On this part an operator in gloves sets down the lift-out cartridge of a protein analyzer, and it must return within 0.45 mm. Coordinates in mm: x out from the optical plate, y right of the optical axis, z up from the stage's top.

The cartridge's quartz plate is 2 thick and covers x 20.9 to 51.5, y -59 to 50, underside at z 10, with a 3.3 hole at (32, 44). Bought 3 mm pins and an M4 x 9 ball plunger (stroke 0.8, 4 to 9 N) are to locate it. Below, a lens 58 x 14, long side across, centred at (38, 0), reaches z 8.

The stage has M3 threads at (50, 53.5), (28, 53.5) and (24, -63). A cover plate is screwed on in front, M3, at (56, ±40), z 5. A 3 mm light guide rises at (4, -64.5). Vials limit y to -72 and 59.

One tank on the cartridge is at -3.5 kV. Dilute acid, base and ethanol get spilt. 200 a year.

Acetal, because it doesn't conduct beneath a tank at 3.5 kV, mills cleanly and puts up with spills that are wiped away. The slab is 10 mm thick, which puts the cartridge at its height and leaves 2 mm above the lens.

Two pins at (53, ±22.5) touch the quartz plate's front edge at x 51.5. A third at (32, 44) enters its hole and sets it lengthwise. All three press into 2.95 mm holes.

Behind the cartridge stands a ledge, 20.5 mm deep and 6 mm high, which carries the ball plunger. That leaves 0.4 mm to the quartz, so the ball is pressed in by half its stroke. The plunger's axis lies 1.5 mm above the deck, within the edge of the 2 mm plate. A 1.5 mm chamfer on the ledge guides the cartridge down.

The lens looks through a 16 x 60 mm opening, 1 mm clear all round, whose ends are relieved for the cutter. The rear left corner is cut away by 14 x 10 mm for the light guide.

CAD program (CadQuery, mm):

```python
"""Deck. Here z = 0 is its upper face, 10 above the stage's top; x and y are as in the brief."""

import cadquery as cq

BOTH = (-1, 1)
PITCH = {2.5: 0.45, 3: 0.5, 4: 0.7, 5: 0.8, 6: 1}
CLEAR = {2.5: 2.7, 3: 3.4, 4: 4.5}
LONG_M3 = 9.5  # blind threads
REACH = 38
STAGE_FRONT = 56
STAGE_LEFT = -70
STAGE_RIGHT = 58
STAGE_NOTCH, CORNER = (14, -60), 5.5
LENS_L = 58
LENS_W = 14
LENS_RELIEF = 4
DECK_T, DECK_LEDGE, DECK_LEDGE_H, LEDGE_CHAMFER = 10, 20.5, 6, 1.5
DECK_SCREWS = [(50, 53.5), (28, 53.5), (24, -63)]
FRONT_PINS, KEY_PIN, PIN_HOLE = [(53, s * 22.5) for s in BOTH], (32, 44), 2.95
BALL_Z = 1.5
BALL_RELIEF = 10
COVER_SCREWS = [(s * 40, -5) for s in BOTH]


def holes(body, face, points, d, depth):
    return body.copyWorkplane(face).pushPoints(points).circle(d / 2).cutBlind(-depth)


def tapped(body, face, points, d, depth):
    """Blind threads, drilled two pitches deeper."""
    body = holes(body, face, points, d, depth)
    return holes(body, face, points, d - PITCH[d], depth + 2 * PITCH[d])


def stage_plan():
    x, y = STAGE_NOTCH
    return [(0, y), (x, y), (x, STAGE_LEFT), (STAGE_FRONT, STAGE_LEFT), (STAGE_FRONT, STAGE_RIGHT), (0, STAGE_RIGHT)]


deck = (
    cq.Workplane("XY", origin=(0, 0, -DECK_T))
    .polyline(stage_plan())
    .close()
    .extrude(DECK_T)
    .edges(cq.selectors.NearestToPointSelector((*STAGE_NOTCH, -DECK_T / 2)))
    .fillet(CORNER)
)

# The cutter runs on past the lens's square corners.
width, length = LENS_W + 2, LENS_L + 2
deck = (
    deck.pushPoints([(REACH, 0)])
    .rect(width, length)
    .cutThruAll()
    .pushPoints([(REACH + s * (width - LENS_RELIEF) / 2, 0) for s in BOTH])
    .slot2D(length + LENS_RELIEF, LENS_RELIEF, 90)
    .cutThruAll()
    .pushPoints(DECK_SCREWS)
    .circle(CLEAR[3] / 2)
    .cutThruAll()
    .pushPoints([*FRONT_PINS, KEY_PIN])
    .circle(PIN_HOLE / 2)
    .cutThruAll()
)

ledge = (
    cq.Workplane("XY")
    .box(DECK_LEDGE, STAGE_RIGHT - STAGE_NOTCH[1], DECK_LEDGE_H, centered=False)
    .translate((0, STAGE_NOTCH[1], 0))
    .edges(">X and >Z")
    .chamfer(LEDGE_CHAMFER)
)
deck = deck.union(ledge)

front = cq.Workplane("YZ", origin=(STAGE_FRONT, 0, 0))
back = cq.Workplane("ZY")
deck = tapped(deck, front, COVER_SCREWS, 3, LONG_M3)
deck = tapped(deck, back, [(BALL_Z, 0)], 4, DECK_LEDGE + 2 * PITCH[4])
deck = holes(deck, back, [(BALL_Z, 0)], CLEAR[4], BALL_RELIEF)

result = deck
```
